Background: the encoder of a servo motor sits in a metal cover that is open at the rear. This piece closes the opening and comes off when the encoder is changed.

Requirements:
- It lies in a cross-shaped recess, 3.7 mm deep. At the recess's floor the cross measures 53.8 mm across, its arms are 34.8 mm wide at their ends, and its inner corners lie 18.1 mm from both centre lines with a 3.6 mm radius. The walls lean outward.
- Four tapped M3 holes in the floor: one 13.7 mm to the right of and 22.8 mm above the centre, seen from behind, the rest by quarter turns.
- It must press a 1 mm rubber gasket, which lies on a ledge 0.8 mm below the floor, until it meets the floor.
- Nothing may stand out of the recess.
- IP65, since machines are hosed near the motor; the piece must be earthed through the cover, which is painted but has bare metal at the recess's floor.
- 20,000 a year.

A flat plate does all of this, so it is blanked and pierced from 5052-H32 sheet and tumbled to take off the burrs.

The depth sets the thickness. An M3 button head is 1.65 mm high; on a 2 mm lid it ends 0.05 mm below the rim, and a thicker plate would push it out. The metal seat stops the lid, so the gasket is always squeezed by 0.2 mm, a fifth of its thickness, however hard the screws are turned.

The outline follows the recess and is 53.2 mm across, which leaves 0.3 mm a side at the floor for coating and scatter. The holes are 3.4 mm.

Only the outer face is coated; the inner one stays bare to carry earth. The hole pattern has a hand, so a lid laid in upside down misses the tapped holes and the bare face can't end up outside.

CAD program (build123d, mm):

```python
"""Encoder lid."""

import math
from build123d import *

SIDE = 58
HALF = SIDE / 2
LENGTH = 133.5
SHIELD_END = 97
EDGE_R = 1.2
COVER_CHANNEL = (19.5, 20.2, 1.5)
TIE_ANGLE = 59
GASKET_GAP = 0.8
COVER_FRONT = SHIELD_END + GASKET_GAP
COVER_OUTER_DRAFT = 0.8
COVER_HOLE = 3.4
LID_T = 2
LID_RIM = 1.4
LID_PLAY = 0.5
LID_RECESS = (LENGTH - COVER_FRONT) * math.tan(math.radians(COVER_OUTER_DRAFT)) + LID_RIM
LID_PCD = 53.2


def polar(radius, degrees):
    return radius * math.cos(math.radians(degrees)), radius * math.sin(math.radians(degrees))


def four(pcd, degrees):
    return [polar(pcd / 2, degrees + 90 * k) for k in range(4)]


LID_SCREWS = four(LID_PCD, TIE_ANGLE)


def cross_section(channel, inset=0.0):
    """The body's outline: a square with a flared channel along each corner."""
    flat, root, root_r = channel
    quarter = [Vector(HALF - inset, flat - inset), Vector(root - inset, root - inset), Vector(flat - inset, HALF - inset)]
    with BuildSketch() as section:
        Polygon(*[p.rotate(Axis.Z, 90 * k) for k in range(4) for p in quarter], align=None)
        fillet([v for v in section.vertices() if abs(abs(v.X) - abs(v.Y)) < 0.01], root_r + inset)
        fillet([v for v in section.vertices() if max(abs(v.X), abs(v.Y)) > HALF - inset - 0.01], EDGE_R)
    return section.sketch


def lid_outline():
    return cross_section(COVER_CHANNEL, LID_RECESS + LID_PLAY)


with BuildPart() as lid:
    with BuildSketch():
        add(lid_outline())
        with Locations(*LID_SCREWS):
            Circle(COVER_HOLE / 2, mode=Mode.SUBTRACT)
    extrude(amount=LID_T)

result = lid.part
```
